Joins nose shell and body shell of a drone at their seam, and backs the power electronics. Datum: seam plane; y from the centre, z from the floor.

- Shells: 1.2 mm ASA, 228 wide, z 213 to 457. Both are bonded to this piece; the hatch above the nose lifts off.
- Two frames end 5 mm behind the seam, at y ±35 to ±43. Their end threads, at y ±39: M4 at z 262 and 380; M3 at z 298 (fuse holder), 348 and 412 (power board).
- Two longerons, 10 x 15, pass at y ±48, z 239.5, and carry the nose's weight.
- Two hatch tongues, 14 high and 4 thick, pass just inside the shell at z 296.
- Thick battery leads and looms pass through the middle.
- Room along the body: 13 mm ahead of the frame ends.
- 40 a year.

Since the longerons carry the nose, this piece has to hold shape and give glue a land. Plywood bonds well to both shells, and a laser cuts the whole outline.

It is 9 mm thick. Standing against the frame ends, it reaches 5 mm behind the seam and 4 mm ahead of it, so each shell gets its own strip to bond to.

A ring about 16 mm wide follows the shells and leaves the middle open for leads. Two uprights, 14 mm wide, stand in front of the frame ends and take all ten screws: 4.5 mm holes for M4 and 3.4 mm for M3.

Pads thicken the ring where the longerons pass, in slots of 10.6 x 15.6. More pads back the tongue slots, which are 16 mm high and cut in from the edge, so that the tongues can lie directly under the skin.

The model, in build123d:

```python
"""Front bulkhead. Lies under the seam between nose and pod; the hatch's tongues and the longerons pass through it.

Drawn in end view: x is the brief's y, y is the height above the floor, and z runs aft from the front face, 4 mm ahead of the seam.
"""

import math
from bisect import bisect
from build123d import *

SIDES = (-1, 1)
CLEAR = {2: 2.4, 3: 3.4, 4: 4.5, 5: 5.5}  # ISO 273 clearance holes
GLUE = 0.1  # bond line
POD = [
    (-960, 12, 258, 278, 271, 2.2, 2.4),
    (-898, 29, 240, 298, 271, 2.2, 2.4),
    (-840, 44, 229, 323, 271, 2.1, 2.6),
    (-770, 59, 222, 354, 271, 2.1, 2.8),
    (-690, 74, 218, 387, 271, 2.1, 3),
    (-610, 87, 216, 414, 271, 2.2, 3),
    (-520, 98, 215, 434, 271, 2.3, 3),
    (-420, 107, 214, 446, 271, 2.4, 3),
    (-310, 112, 213, 452, 271, 2.5, 3),
    (-230, 114, 213, 455, 271, 2.6, 3),
    (-130, 114, 213, 458, 271, 2.6, 3),
    (0, 114, 213, 463, 285, 3, 3.2),
    (160, 112, 213, 462, 305, 3, 3.2),
    (280, 104, 213, 453, 315, 2.8, 3),
    (390, 83, 240, 434, 331, 2.5, 2.5),
    (520, 53, 294, 408, 349, 2.2, 2.2),
    (660, 27, 333, 387, 360, 2, 2),
    (700, 21, 341, 381, 362, 2, 2),
]
POD_WALL, POD_DRAFT = 1.2, 3
HATCH_SCREW_AT = (-200, 296)
TONGUE = (66, 14, 4)
FRAME_Y, FRAME_T = 35, 8
FRAME_OUT, FRAME_MID = FRAME_Y + FRAME_T, FRAME_Y + FRAME_T / 2
FRAME_X = (-171, 345)
BULKHEAD_T = 9
BULKHEAD_X = FRAME_X[0] - BULKHEAD_T
BULKHEAD_SCREW_Z = (262, 380)
LONGERON = (10, 15)
LONGERON_Z = 232
LONGERON_Y = FRAME_OUT + LONGERON[0] / 2
LONGERON_MID = LONGERON_Z + LONGERON[1] / 2
FUSE_Z = 298
POWER_BOARD_Z = 380
POWER_HOLES = [(x, y) for x in (-FRAME_MID, FRAME_MID) for y in (-32, 32)]
DOWN = (0, 0, -1)
AFT = (1, 0, 0)


def polar(r, degrees):
    return r * math.cos(math.radians(degrees)), r * math.sin(math.radians(degrees))


def toward(point, axis, x=None):
    """A place at point whose z runs along axis."""
    return Location(Plane(point, x_dir=x, z_dir=axis))


def drilled(at, along, d, depth):
    return dict(at=tuple(at), along=tuple(along), d=d, depth=depth)


def drill(holes):
    """Cuts these holes in the piece that is being built. A blind thread has its pilot hole under it."""
    cutters = []
    for hole in holes:
        start = Plane(hole["at"], z_dir=hole["along"])
        cutters.append(Solid.make_cylinder(hole["d"] / 2, hole["depth"], start))
        if hole.get("pilot"):
            cutters.append(Solid.make_cylinder((hole["d"] - hole["thread"]) / 2, hole["pilot"], start.offset(hole["depth"])))
    if cutters:
        add(cutters, mode=Mode.SUBTRACT)


def spline(points):
    return Edge.make_spline(list(points), parameters=list(range(len(points))))


def loop(*runs):
    """A closed outline through runs of points: each run is a smooth curve or a single corner, and lines close the gaps."""
    edges = []
    for run, following in zip(runs, [*runs[1:], runs[0]]):
        if len(run) > 1:
            edges.append(spline(run))
        if (Vector(run[-1]) - Vector(following[0])).length > 1e-4:
            edges.append(Edge.make_line(run[-1], following[0]))
    return Wire(edges)


def pod_row(x):
    """The pod's row at x, on curves that pass through the given rows and never overshoot them."""
    rates = [[(v - u) / (b[0] - a[0]) for u, v in zip(a, b)] for a, b in zip(POD, POD[1:])]
    slopes = [rates[0], *([2 * p * q / (p + q) if p * q > 0 else 0 for p, q in zip(a, b)] for a, b in zip(rates, rates[1:])), rates[-1]]
    k = bisect([row[0] for row in POD], x) - 1
    h = POD[k + 1][0] - POD[k][0]
    t = (x - POD[k][0]) / h
    return [(1 + 2 * t) * (1 - t) ** 2 * a + t * (1 - t) ** 2 * h * p + t * t * (3 - 2 * t) * b + t * t * (t - 1) * h * q for a, b, p, q in zip(POD[k], POD[k + 1], slopes[k], slopes[k + 1])]


def pod_point(x, s, face, angle, inset=0.0):
    """A point of the pod, inset inside its outer face, from the chine (angle 0) to crown or keel (90). All four quarters have draft."""
    row, ahead, behind = pod_row(x), pod_row(x - 1), pod_row(x + 1)
    edge = 3 if face > 0 else 2
    wide = row[1] - inset * math.hypot(1, (behind[1] - ahead[1]) / 2)
    high = abs(row[edge] - row[4]) - inset * math.hypot(1, (behind[edge] - ahead[edge]) / 2)
    n, lean = row[5 if face > 0 else 6], math.tan(math.radians(POD_DRAFT))
    c, z = (round(v, 12) for v in polar(1, angle))
    u, v = (k / (c**n + z**n) ** (1 / n) for k in (c, z))
    return Vector(x, s * (wide - lean * high * v) * u, row[4] + face * (high - lean * wide * u) * v)


def pod_quarter(x, s, face, inset=0.0):
    return [pod_point(x, s, face, angle, inset) for angle in range(0, 91, 9)]


def pod_half(x, inset, s=0, face=0):
    """Two curves: side s from crown to keel, or the upper or lower face from chine to chine."""
    if s:
        return [pod_quarter(x, s, 1, inset)[::-1], pod_quarter(x, s, -1, inset)]
    return [pod_quarter(x, -1, face, inset), pod_quarter(x, 1, face, inset)[::-1]]


def backward(runs):
    return [run[::-1] for run in runs[::-1]]


def pod_ring(x, inset):
    return [*pod_half(x, inset, s=1), *backward(pod_half(x, inset, s=-1))]


def end_view(runs):
    return Face(loop(*[[Vector(p.Y, p.Z) for p in run] for run in runs]))


def on_pod(s, x, z):
    """A place on the pod's side, above the chine; its z points out of the skin."""
    low, high = 0, 90
    for _ in range(30):
        angle = (low + high) / 2
        low, high = (angle, high) if pod_point(x, s, 1, angle).Z < z else (low, angle)
    rising = pod_point(x, s, 1, angle + 1) - pod_point(x, s, 1, angle - 1)
    return toward(pod_point(x, s, 1, angle), (0, s * rising.Z, -s * rising.Y), AFT)


BULKHEAD_HOLES = [
    *(drilled((s * FRAME_MID, z, BULKHEAD_T), DOWN, CLEAR[4], BULKHEAD_T) for s in SIDES for z in BULKHEAD_SCREW_Z),
    *(drilled((y, POWER_BOARD_Z + z, BULKHEAD_T), DOWN, CLEAR[3], BULKHEAD_T) for y, z in POWER_HOLES),
    *(drilled((s * FRAME_MID, FUSE_Z, BULKHEAD_T), DOWN, CLEAR[3], BULKHEAD_T) for s in SIDES),
]

with BuildPart() as bulkhead:
    with BuildSketch():
        add(end_view(pod_ring(BULKHEAD_X, POD_WALL + GLUE)))
        add(end_view(pod_ring(BULKHEAD_X, 17)), mode=Mode.SUBTRACT)
        with Locations(*[(s * FRAME_MID, 336) for s in SIDES]):
            Rectangle(14, 216)
        for s in SIDES:
            tongue = on_pod(s, *HATCH_SCREW_AT).position
            with Locations((s * (abs(tongue.Y) - 13), tongue.Z)):
                RectangleRounded(16, 36, 4)
            with Locations((tongue.Y, tongue.Z)):
                Rectangle(2 * (POD_WALL + TONGUE[2]) + 3, TONGUE[1] + 2, mode=Mode.SUBTRACT)
            with Locations((s * LONGERON_Y, LONGERON_MID)):
                RectangleRounded(LONGERON[0] + 22, LONGERON[1] + 14, 4)
                Rectangle(LONGERON[0] + 0.6, LONGERON[1] + 0.6, mode=Mode.SUBTRACT)
    extrude(amount=BULKHEAD_T)
    drill(BULKHEAD_HOLES)

result = bulkhead.part
```
